- Leads four thin wires along the axis of a robot's wrist joint, and carries the output angle back to an encoder at the joint's rear.
- Datum: the front face of the joint's output flange; plus into the joint.
- Flange: bore Ø9.02 with a 0.4 mm chamfer at its front, three M2.5 threads on Ø15 at 0°, 120° and 240°. The tube turns with it.
- Motor shaft round the tube from +5.5 to +58.2: bore Ø10, 6,060 rpm. They must never touch.
- Ball bearing, bore 9, at +64.1 to +68.1; it is slid over the tube's end from the rear, in a plate that floats until the tube has centred it.
- Encoder ring, pressed on from +68.5 until its lip meets the tube's end at +71.5. Its read gap is 0.4 mm, with 0.2 to 0.6 allowed.
- In one joint of three a Ø7.34 slip ring is glued inside.
- In the other two the wires twist along the whole tube, up to a turn each way, and must not chafe. A rubber grommet, bore 6, from +72.4 keeps them off the tube's rear edge.
- 9,000 a year.

The tube is long and thin, and runs half a millimetre inside a shaft at 6,060 rpm, so it has to be straight and square to its flange. It is turned from 303 stainless bar, which cuts freely and is nearly three times as stiff as aluminium.

The stem is Ø8.99 with a 7.4 mm bore. That leaves a 0.8 mm wall, 0.5 mm of air to the shaft, and room for the slip ring.

A Ø23 head, 2 mm thick, is ground in one setting with the stem. Drawn onto the flange by three countersunk M2.5 screws, it squares the tube, and the far end then centres the bearing's plate before that is tightened. The screws also turn the tube with the joint, without play.

The mouth is rounded at 0.8 mm for the wires. The far end has a 0.3 mm chamfer at 45° to enter the bearing and the encoder ring, and its end face sets the ring's height.

The part in CadQuery (millimetres):

```python
"""Small cable tube. z rises into the joint from its output seam; the brief's datum, the flange's front face, is at z = -8.5."""

import cadquery as cq

SEAM = 1  # between a housing and the port that it turns
SUNK = 0.15  # a countersunk head under its face
SEAT = 0.004
CLEAR = {2.5: 2.9, 3: 3.4, 4: 4.5, 6: 6.6}
SHIELD_HUB = 7
TUBE_HEAD, TUBE_SCREW, TUBE_SCREWS, TUBE_MOUTH = 2, 2.5, 3, 0.8
WINDING_AT = 1.5
BOARD_AT, BOARD, SLEEVE, SINK, MID_SPACER = 8, 1.6, 3, 3, 6
SINK_AT = BOARD_AT + BOARD + SLEEVE
SINK_TOP = SINK_AT + SINK
COVER_AT = SINK_TOP + MID_SPACER
TUBE_END = COVER_AT - 1.6


def countersink(screw):
    return 2.24 * screw + 2 * SUNK


band = 7.5
bulkhead = 18
winding = 3
stack = 10
tube, tube_bore = 4.5, 3.7  # the cable tube, outside and inside

stack_z = bulkhead + WINDING_AT + winding
stack_end = stack_z + stack
deck = stack_end + winding + 0.5 + SHIELD_HUB
nose = -SEAM - band
tube_z = nose - TUBE_HEAD
tube_circle = tube + 3
tube_head = tube_circle + 4

end, r = deck + TUBE_END, tube - SEAT

piece = (
    cq.Workplane("XZ")
    .moveTo(tube_head, tube_z)
    .lineTo(tube_head, nose)
    .lineTo(r, nose)
    .lineTo(r, end - 0.3)
    .lineTo(tube - 0.3, end)
    .lineTo(tube_bore + 0.2, end)
    .lineTo(tube_bore, end - 0.2)
    .lineTo(tube_bore, tube_z + TUBE_MOUTH)
    .tangentArcPoint((tube_bore + TUBE_MOUTH, tube_z), relative=False)
    .close()
    .revolve(360, (0, 0, 0), (0, 1, 0))
)

result = (
    piece.faces("<Z")
    .workplane(origin=(0, 0, tube_z))
    .polarArray(tube_circle, 0, 360, TUBE_SCREWS)
    .cskHole(CLEAR[TUBE_SCREW], countersink(TUBE_SCREW), 90, depth=TUBE_HEAD)
)
```
